This is the tread of a sorting robot's drive wheel, whose axle runs 65 mm above smooth concrete. It sits on a finished aluminium hub 34 mm wide and 98 mm in diameter, which has a central ridge 116 mm in diameter and 24 mm wide with 1 mm chamfers, and twelve 5 mm holes through the ridge on a 107 mm circle. The wheel carries 153 N at rest and perhaps 500 N over a joint, drives and brakes with up to 6 N·m at 2.5 m/s, and must neither creep round the hub nor walk off it when the robot turns on the spot; the body's arch has a radius of 70 mm, and the axle can move 4.5 mm towards it. We need 2,000 a year.

The tread has to grip, wear slowly and stay locked to its hub, so TPU is injected round the hub itself. It wraps the ridge on both sides, which holds it sideways. It also fills the twelve holes. At 6 N·m they share 6 / 0.0535 = 112 N, about 9 N each, or 0.24 MPa of shear at each end of a hole, so the torque doesn't rest on the bond alone.

The axle height sets the outside diameter at 130 mm. That leaves 0.5 mm to the arch at the end of the axle's movement, so the tyre can't be larger. There are 7 mm of TPU over the ridge and 16 mm over the hub's shoulders.

The tread is crowned by 0.4 mm towards each side, so it runs on its middle and scrubs less in a turn. The crown also lets the mould part at the middle of the tread. The edges are rounded to 3 mm, so that floor joints don't tear them.

The model, in CadQuery:

```python
"""Tyre. Moulded on the hub; what runs through the ridge's holes carries the torque."""

import cadquery as cq

WHEEL_D = 130
WHEEL_W = 34
HUB_D = 98
HUB_RIDGE_D = 116
HUB_RIDGE_W = 24
HUB_KEY_D, HUB_KEY_PCD, HUB_KEYS = 5, 107, 12  # holes across the ridge, which the tyre fills
TYRE_EDGE = 3
TYRE_CROWN = 0.4


def hub_outline():
    """The rim from the inner face to the outer: a ridge holds the tyre sideways."""
    land, r, ridge = (WHEEL_W - HUB_RIDGE_W) / 2, HUB_D / 2, HUB_RIDGE_D / 2
    return [(r, 0), (r, land), (ridge - 1, land), (ridge, land + 1), (ridge, WHEEL_W - land - 1), (ridge - 1, WHEEL_W - land), (r, WHEEL_W - land), (r, WHEEL_W)]


r = WHEEL_D / 2
outline = (
    cq.Workplane("XY")
    .polyline([(r - TYRE_CROWN, 0), *hub_outline(), (r - TYRE_CROWN, WHEEL_W)])
    .threePointArc((r, WHEEL_W / 2), (r - TYRE_CROWN, 0))
    .wire()
    .val()
)
section = cq.Sketch().face(outline).vertices(">X").fillet(TYRE_EDGE).reset()
tyre = cq.Workplane("XZ").placeSketch(section).revolve(360, (0, 0, 0), (0, 1, 0))

keys = (
    cq.Workplane("XY", origin=(0, 0, (WHEEL_W - HUB_RIDGE_W) / 2))
    .polarArray(HUB_KEY_PCD / 2, 0, 360, HUB_KEYS)
    .circle(HUB_KEY_D / 2)
    .extrude(HUB_RIDGE_W)
)

result = tyre.union(keys)
```
